Plates and glasses on a restaurant robot's tray must stay where they are when it brakes at up to 2.4 m/s², also down a ramp of 5 degrees. This loose mat lies on the tray's floor, which is 404 mm wide and 494 mm long inside its rim, with slightly curved ends and corners of about 87 mm radius. At the front the rim rises only 3 mm above the floor, and dishes are drawn out over it. Up to 15 kg stands on the mat. It is lifted out and washed with hot water every day. Three go into each robot, 4,500 a year.

Braking asks for a friction of 2.4 / 9.81 = 0.245, and the ramp adds 0.09. Dry silicone rubber grips well above that sum, and it bears hot washing, so the mat is moulded in it.

It measures 400 × 490 mm and is 2 mm thick. It keeps about 2 mm away from the rim all round, so it drops in easily and can't wander far. The outline repeats the tray's curved ends and round corners.

The top has 13 × 17 dots, 24 mm apart, 5 mm wide at the foot and 0.5 mm high, with sloping sides that leave the mould. A dinner plate rests on many of them, and a wet base touches the dots first. Still, wet silicone can grip far less than dry, and the low front rim won't stop a dish that slides. So wet plates and glasses must first be tried on a sample of the mat: they have to stay put at a tilt of 19 degrees, which asks for a friction of 0.34, before the mould is made. With the dots the mat is 2.5 mm high, still 0.5 mm below the front rim, so a plate needs hardly any lift to come out. The underside is plain and lies flat on the tray.

CAD program (CadQuery, mm):

```python
"""Mat."""

from math import asin, cos, pi, sin
import cadquery as cq

TRAY_W, TRAY_L, TRAY_Y, TRAY_END_R, TRAY_CORNER_R = 410, 500, -8, 900, 90
MAT_T = 2
MAT_INSET = 5
PIP_D, PIP_H, PIP_PITCH, PIP_COUNT = 5, 0.5, 24, (13, 17)


def tray_plan(inset=0):
    """The closed tray outline, moved inwards by inset: straight sides, bowed ends and tangent corners."""
    side, big, small, centre = TRAY_W / 2 - inset, TRAY_END_R - inset, TRAY_CORNER_R - inset, TRAY_L / 2 - TRAY_END_R
    a = asin((side - small) / (big - small))
    corner_x, corner_y = side - small, centre + (big - small) * cos(a)
    middle = (pi / 2 - a) / 2
    mid_x, mid_y = corner_x + small * cos(middle), corner_y + small * sin(middle)
    end_x, end_y = big * sin(a), centre + big * cos(a)
    return (
        cq.Workplane("XY", origin=(0, TRAY_Y, 0))
        .moveTo(side, -corner_y)
        .lineTo(side, corner_y)
        .threePointArc((mid_x, mid_y), (end_x, end_y))
        .threePointArc((0, centre + big), (-end_x, end_y))
        .threePointArc((-mid_x, mid_y), (-side, corner_y))
        .lineTo(-side, -corner_y)
        .threePointArc((-mid_x, -mid_y), (-end_x, -end_y))
        .threePointArc((0, -centre - big), (end_x, -end_y))
        .threePointArc((mid_x, -mid_y), (side, -corner_y))
        .close()
    )


pip = cq.Solid.makeCone(PIP_D / 2, PIP_D / 2 - PIP_H, PIP_H)
pips = (
    cq.Workplane("XY", origin=(0, TRAY_Y, MAT_T))
    .rarray(PIP_PITCH, PIP_PITCH, *PIP_COUNT)
    .eachpoint(lambda loc: pip.moved(loc), True)
)

mat = tray_plan(MAT_INSET).extrude(MAT_T).union(pips)

result = mat
```
